- Job: shut 46 crossed rollers into a miniature reducer's bearing once they are in, and be the lower half of their inner track.
- Heights from the reducer's underside. Rollers are 1 mm, on a 15 mm circle at z = 2.1.
- Above, from z = 2.1: the upper ring, 14.8 mm outside, with a 9 mm bore that is free up to z = 4.0. On an 11.5 mm circle it has six M1.2 threads (0, 60°...) and a 0.8 mm dowel (90°) standing 0.6 mm down.
- Below: a thin steel diaphragm, top at z = 1.2, which can rise by almost 0.1 mm.
- Through the middle: a gear barrel whose 7.66 mm teeth pass upward at assembly. A 0.5 mm radius joins it to the diaphragm.
- The screws go in from below; their countersunk heads are 1.8 mm across.
- 0.25 N m of tipping. 1,500 needed yearly.

Only 0.8 mm is left between the split and the moving diaphragm: the plate runs from z = 1.3 to 2.1. So thin a ring needs help to stay round and central, and a sleeve gives it. The sleeve is 8.995 mm outside, 0.005 under the upper ring's bore, and 1.5 mm tall.

Its 8 mm bore lets the gear's teeth through with 0.17 mm all round and leaves the sleeve 0.5 mm thick. A 0.2 mm chamfer at the bottom of the bore clears the barrel's radius.

The screws are countersunk to 2.1 mm. Their heads end 0.05 mm above the underside, clear of the diaphragm, with 0.4 mm of straight hole left above the cone.

Rollers run on its outer cone, so the material is 100Cr6, turned and drilled soft, then hardened through. Sleeve, split face and cone are ground in one holding, which keeps the track true to its pilot.

CAD program (OpenSCAD, mm):

```openscad
// Lower ring.

$fn = 96;

RIM_H = 0.8;
EDGE = 0.1;  // edge breaks and lead-ins
RIM_PILOT_H = 0.4;
PILOT_PLAY = 0.005;  // off each spigot's diameter; spigot and bore are ground
PILOT_ROOT_R = 0.05;  // the wheel's corner, which the bore's chamfer clears
BOLTS = 6;
FLANGE_PCD = 11.5;
SCREW_CLEAR_D = 1.3;
HEAD_SINK_D = 2.1;
DOWEL_CLEAR_D = 0.85;
RING_DOWEL_ANGLE = 90;
TRACK_D = 15;
TRACK_Z = 2.1;  // the rollers' middle, and the split between the upper ring and this one
TRACK_GAP = 0.2;  // on diameter, from the track circle to each ring
ROLLER_D = 1;
TRACK_V = ROLLER_D / sqrt(2);
RING_D = TRACK_D - TRACK_GAP;
RING_BORE = 9;
SLEEVE_BORE = 8;
SLEEVE_H = 1.5;
KNEE_ROOM = 0.2;  // a chamfer in the sleeve's bore, over the radius between barrel and diaphragm
DIAPHRAGM_Z = RIM_H + RIM_PILOT_H;
DIAPHRAGM_ROOM = 0.1;  // to flex in, under the lower ring
RING_BOTTOM = DIAPHRAGM_Z + DIAPHRAGM_ROOM;

SLEEVE_R = (RING_BORE - PILOT_PLAY) / 2;
SLEEVE_TOP = TRACK_Z + SLEEVE_H;
eps = 0.01;

// Half section of the turned part
module section() {
    polygon(concat(
        [
            [SLEEVE_BORE / 2 + KNEE_ROOM, RING_BOTTOM],
            [RING_D / 2, RING_BOTTOM],
            // lower flank of the rollers' 90 degree V
            [RING_D / 2, TRACK_Z - TRACK_V + TRACK_GAP / 2],
            [TRACK_D / 2 - TRACK_V, TRACK_Z]
        ],
        // fillet at the sleeve's root
        [for (i = [0 : 12]) let (a = 270 - i * 7.5)
            [SLEEVE_R + PILOT_ROOT_R * (1 + cos(a)), TRACK_Z + PILOT_ROOT_R * (1 + sin(a))]],
        [
            [SLEEVE_R, SLEEVE_TOP - EDGE],
            [SLEEVE_R - EDGE, SLEEVE_TOP],
            [SLEEVE_BORE / 2, SLEEVE_TOP],
            [SLEEVE_BORE / 2, RING_BOTTOM + KNEE_ROOM]
        ]
    ));
}

// Hole through the flange, from its underside
module flange_hole(d) {
    translate([0, 0, RING_BOTTOM - eps])
        cylinder(d = d, h = TRACK_Z - RING_BOTTOM + 2 * eps);
}

// Screw hole with a 90 degree countersink in the underside
module screw_hole() {
    flange_hole(SCREW_CLEAR_D);
    translate([0, 0, RING_BOTTOM - eps])
        cylinder(r1 = HEAD_SINK_D / 2 + eps, r2 = 0, h = HEAD_SINK_D / 2 + eps);
}

// Shuts the rollers in, with the inner track's lower flank; its sleeve centres it in the inner ring and stiffens it
difference() {
    rotate_extrude() section();
    for (i = [0 : BOLTS - 1])
        rotate([0, 0, i * 360 / BOLTS])
            translate([FLANGE_PCD / 2, 0, 0])
                screw_hole();
    rotate([0, 0, RING_DOWEL_ANGLE])
        translate([FLANGE_PCD / 2, 0, 0])
            flange_hole(DOWEL_CLEAR_D);
}
```
